We need the piece that joins an air cylinder's rod to the rack beside it, in the swing drive of a coil winder's wire clamps.

The rod points up and ends in a thread M10x1.25, 16 mm long, with a lock nut 8.4 mm high. The rack is 12 mm square and stands upright on the link. Measured from the rod's axis, it lies 15 to 27 mm to the rear, with its middle 3 mm toward the machine; its pitch line is 16 mm to the rear.

The pinion turns directly above the link. With the rod drawn in, the pinion's lowest point is 43 mm above the start of the rod's thread, and the rod then rises 25 mm. The rack's height must be adjustable by a millimetre or so, to set the clamps upright.

The cylinder pushes with 804 mm² x 0.6 N/mm² = 482 N. Quantity: 150 a year, one in each machine.

Height is what is scarce. With the rod fully out, 43 - 25 = 18 mm remain between the start of its thread and the pinion. The lock nut takes 8.4 mm, the link 7 mm and the gap to the teeth 1 mm, which leaves 1.6 mm below the nut for setting the rack.

So the link is a flat piece of 20 x 37 x 7 mm, milled from C45 bar and nickel-plated. The push is 16 mm off the rack's pitch line, and if the link takes all of that bending it sees 482 x 16 = 7.7 N m. The weakest section runs through the M10 thread, where 10 mm of width is left: 7,700 / (10 x 7² / 6) = 94 N/mm². Steel carries that easily in so thin a plate.

The rod is screwed into the link and locked from below. One M5 screw passes up through a plain hole 22 mm behind the rod into the rack's foot. The rear edge is flush with the rack's back.

CAD program (CadQuery, mm):

```python
"""Rack link."""

import cadquery as cq


def mid(span):
    return (span[0] + span[1]) / 2


def size(span):
    return span[1] - span[0]


CLEARANCE = {3: 3.4, 4: 4.5, 5: 5.5, 6: 6.6, 8: 9, 10: 11}
RACK_X = (-431, -419)
RACK_BACK = 305
RACK_Z = (811, 868)
SWING_THREAD = 10
SWING_AT = (-428, 278)
RACK_LINK_Z = (804, RACK_Z[0])
RACK_SCREW = 5
RACK_SCREW_AT = (mid(RACK_X), 300)

# A piece drawn from the machine's sizes gets its origin in the middle of its underside; datum is where that lies in the machine.
link_y = (SWING_AT[1] - 10, RACK_BACK)
datum = (SWING_AT[0], mid(link_y))

result = (
    cq.Workplane("XY")
    .box(20, size(link_y), size(RACK_LINK_Z), centered=(True, True, False))
    .edges("|Z")
    .fillet(2)
)

for at, d in ((SWING_AT, SWING_THREAD), (RACK_SCREW_AT, CLEARANCE[RACK_SCREW])):
    result = result.cut(
        cq.Workplane("XY")
        .center(at[0] - datum[0], at[1] - datum[1])
        .circle(d / 2)
        .extrude(size(RACK_LINK_Z))
    )
```
